In the camera lift of a sewer crawler, two links push up a pair of arms. This part joins them. Distances are from the lift's centre plane, to both sides.

- Arms: 10 mm thick, inner faces at 43.6, with reamed 8 mm bores. Each has a recess in its outer face, 12.5 wide and 2 deep, and nothing may stand out of it.
- The arms must stay parallel and move as one.
- Links: they swing on plain plastic bushes of 10 mm bore, centred at 17, with a loose tube of 10.2 mm bore between them.
- Each link pushes with up to 350 N when the lift starts from flat.
- It is put in from the side, through the links.
- Wet with sewage, ungreased; one per lift, 60 a year.

The links turn on this shaft while the arms have to be fixed to it. It is therefore a plain running surface with a shoulder at each end.

The middle is 9.96 mm in diameter and 87.2 long, ground for the bushes. Its shoulders meet the arms' inner faces and set their spacing. Spigots of 7.98 enter the 8 mm bores and stop 0.2 short of the recesses' floors. A flat-headed screw in the M4 thread at each end then clamps the arm against its shoulder, and makes shaft and arms one frame.

Bending decides the diameter: 350 N × 30.6 mm = 10.7 N m, which is about 110 MPa at 9.96 mm. Stainless 316 yields above 200 MPa, and needs no coating that the bushes could wear through. A straight 8 mm shaft would see about 210 MPa.

The model, in FreeCAD:

```python
"""Cross shaft. It lies along z, and z = 0 is the lift's centre plane."""

import FreeCAD as App
import Part
from FreeCAD import Vector

SIDES = (1, -1)  # the shaft's ends, +z and -z
PITCH = {1.6: 0.35, 2: 0.4, 2.5: 0.45, 3: 0.5, 4: 0.7, 5: 0.8, 6: 1}
ARM_T = 10
ARM_X = 43.6
HEAD_T = 2
CROSS_D = 9.96
CROSS_SEAT_D = 8
Z = Vector(0, 0, 1)


def bore(shape, place, normal, d, depth):
    """A blind hole from a place on a face, normal out of the metal."""
    return shape.cut(Part.makeCylinder(d / 2, depth, place, normal * -1))


def tap(shape, place, normal, d, depth):
    """A blind thread, with its tap drill two pitches deeper."""
    pitch = PITCH[d]
    shape = bore(shape, place, normal, d, depth)
    return bore(shape, place, normal, d - pitch, depth + 2 * pitch)


def corners(section):
    """A turned section's (diameter, z[, chamfer]) corners as points in the xz plane."""
    points, out = [Vector(c[0] / 2, 0, c[1]) for c in section], []
    for k, (corner, p) in enumerate(zip(section, points)):
        if len(corner) > 2:
            for q in (points[k - 1], points[(k + 1) % len(points)]):
                out.append(p + (q - p).normalize() * corner[2])
        else:
            out.append(p)
    return out


def turned(section):
    points = corners(section)
    half = Part.Face(Part.makePolygon(points + points[:1]))
    return half.revolve(Vector(0, 0, 0), Z, 360)


def pin_section(shoulder, end, d, spigot):
    """A pivot pin whose spigots stop just short of the heads' seats, so that the end screws clamp."""
    step = [(d, shoulder, 0.3), (spigot, shoulder), (spigot, end - 0.2, 0.3)]
    half = [*step, (0, step[-1][1])]
    return [(c[0], -c[1], *c[2:]) for c in reversed(half)] + half


CROSS_SHAFT_SECTION = pin_section(ARM_X, ARM_X + ARM_T - HEAD_T, CROSS_D, CROSS_SEAT_D - 0.02)
section = CROSS_SHAFT_SECTION

pin = turned(section)
for s in SIDES:
    pin = tap(pin, Vector(0, 0, s * section[-1][1]), Z * s, 4, 8.2)

result = pin
Part.show(result)
```
